This plate is the floor of a small quadcopter frame. Datum: frame centre, x sideways, y forward; all places occur on both sides.

- Four arms lie on it, towards motors at (95.4, 71.5) and (95.4, −71.5) that lift 16 N each. Their M3 screws rise through (18, 52), (24, 39), (18, −8) and (23, 4.5).
- Camera cheeks stand at x = 11 to 17, with M3 at (14, 82.5) and (14, 109.5). Between them a 20 mm wide camera dips below the plate's top from y = 88 to 103.
- A soft bumper hooks over the front edge.
- Tail standoffs: M3 at (9.8, −62.5).
- Video transmitter centred on y = −35.5: squares of 30.5 (M3), 25 or 25.5 and 20 mm (M2).
- Thin cable tie: a 2.2 mm hole at (15.8, −39.5).
- A hex key must reach board screws on 30.5 and 20 mm squares round y = 22.

It meets wet grass and grit. We need 2,000 a year.

One flat piece can tie nose, arms and tail together, so I rout it from 2.5 mm phenolic laminate, 182.5 mm long. It is cheap, does not conduct under the boards, and needs one set-up. Inside corners are 1.1 mm, which a 2 mm cutter can turn.

The plate is widest, 58.7 mm, where the arms cross its edge, so that they are held further out. At the nose a window 21 mm wide gives the camera 0.5 mm a side and leaves a strip of 7.2 mm under each cheek. The cheek screws sit clear of the window's wide part.

Behind the arms the edge swells to x = 18.2 round the 30.5 mm transmitter holes, leaving 1.35 mm of laminate outside them, and draws in to 15 between. The middle transmitter pattern has 2.5 mm holes at 25.25 mm, so M2 screws fit at 25 or 25.5. M3 holes are 3.2 mm.

The model, in CadQuery:

```python
"""Bottom plate."""

import cadquery as cq

BOTTOM_T = 2.5
M3_CLEAR = 3.2
M2_CLEAR = 2.2
OUTSIDE_R, INSIDE_R = 0.5, 1.1
STACK_Y, STACK_PITCHES = 22, (30.5, 20)  # flight controller standard, M3
VIDEO_Y = -35.5
VIDEO_HOLES = {30.5: M3_CLEAR, 25.25: 2.5, 20: M2_CLEAR}  # transmitter standard; the middle one takes M2 at 25 and 25.5
POST_X, POST_PITCH = 18, 60
FRONT_POST, REAR_POST = (POST_X, STACK_Y + POST_PITCH / 2), (POST_X, STACK_Y - POST_PITCH / 2)
FRONT_NUT, REAR_NUT = (24, 39), (23, 4.5)
TAIL_POST = (9.8, -62.5)
NOSE_X = 14
NOSE_REAR_Y = 82.5
LIP_SCREW_Y = 109.5
TIE_HOLE = (15.8, -39.5)
CLAMP_EDGE = [(22.5, 54.5), (29.4, 38.5), (26.7, 35.2), (24.5, 33.5), (24.5, 10.5), (26.8, 8.6), (29.4, 5.2), (24.4, -14)]
BOTTOM_NOSE = [(3, 115.5), (5.5, 112.5), (8, 112.5), (10.5, 114.5), (16, 114.5), (17.7, 112), (17.7, 60)]
BOTTOM_TAIL = [(18.2, -17.2), (18.2, -24.5), (15, -27.5), (15, -33.5), (18.2, -36.8), (18.2, -53.5), (15, -56), (14.2, -65.5), (12.5, -67), (6.5, -67), (4.5, -61)]
BOTTOM_WINDOWS = [
    [(10.5, 104), (10.5, 87), (7, 81), (7, 66), (0, 62)],  # the heel of the tilted camera dips into its wide end
    [(0, 29), (5.5, 22), (0, 15)],
    [(0, -20), (5.5, -23), (5.5, -48), (0, -51.3)],
]


def both(*places):
    """Each place on the right, and its twin on the left."""
    return [(side * x, y) for x, y in places for side in (1, -1)]


def whole(half):
    """The outline whose right half is given."""
    return [*half, *((-x, y) for x, y in reversed(half) if x)]


def square(y, pitch):
    return both((pitch / 2, y + pitch / 2), (pitch / 2, y - pitch / 2))


def outline(points, outside, inside):
    """A polygon with its convex corners rounded to outside and its concave ones to inside."""
    if sum(a[0] * b[1] - b[0] * a[1] for a, b in zip(points, [*points[1:], points[0]])) < 0:
        points = points[::-1]
    corners = [cq.Vector(x, y, 0) for x, y in points]
    face = cq.Face.makeFromWires(cq.Wire.makePolygon(corners, close=True))
    for before, corner, after in zip([corners[-1], *corners], corners, [*corners[1:], corners[0]]):
        turn = (corner - before).cross(after - corner).z
        vertex = min(face.Vertices(), key=lambda v: (v.Center() - corner).Length)
        face = face.fillet2D(outside if turn > 0 else inside, [vertex])
    return cq.Workplane("XY").add(face.outerWire()).toPending()


def window(points):
    """An opening as the router leaves it."""
    return outline(points, INSIDE_R, OUTSIDE_R)


def drill(plate, places, size):
    return plate.pushPoints(places).circle(size / 2).cutBlind(BOTTOM_T)


part = outline(whole([*BOTTOM_NOSE, *CLAMP_EDGE, *BOTTOM_TAIL]), OUTSIDE_R, INSIDE_R).extrude(BOTTOM_T)
for half in BOTTOM_WINDOWS:
    part = part.cut(window(whole(half)).extrude(BOTTOM_T))
part = drill(part, both(FRONT_POST, REAR_POST, FRONT_NUT, REAR_NUT, TAIL_POST, (NOSE_X, NOSE_REAR_Y), (NOSE_X, LIP_SCREW_Y)), M3_CLEAR)
# A hex key reaches the stack screws through these
for pitch in STACK_PITCHES:
    part = drill(part, square(STACK_Y, pitch), M3_CLEAR)
for pitch, size in VIDEO_HOLES.items():
    part = drill(part, square(VIDEO_Y, pitch), size)
part = drill(part, both(TIE_HOLE), M2_CLEAR)

result = part
```
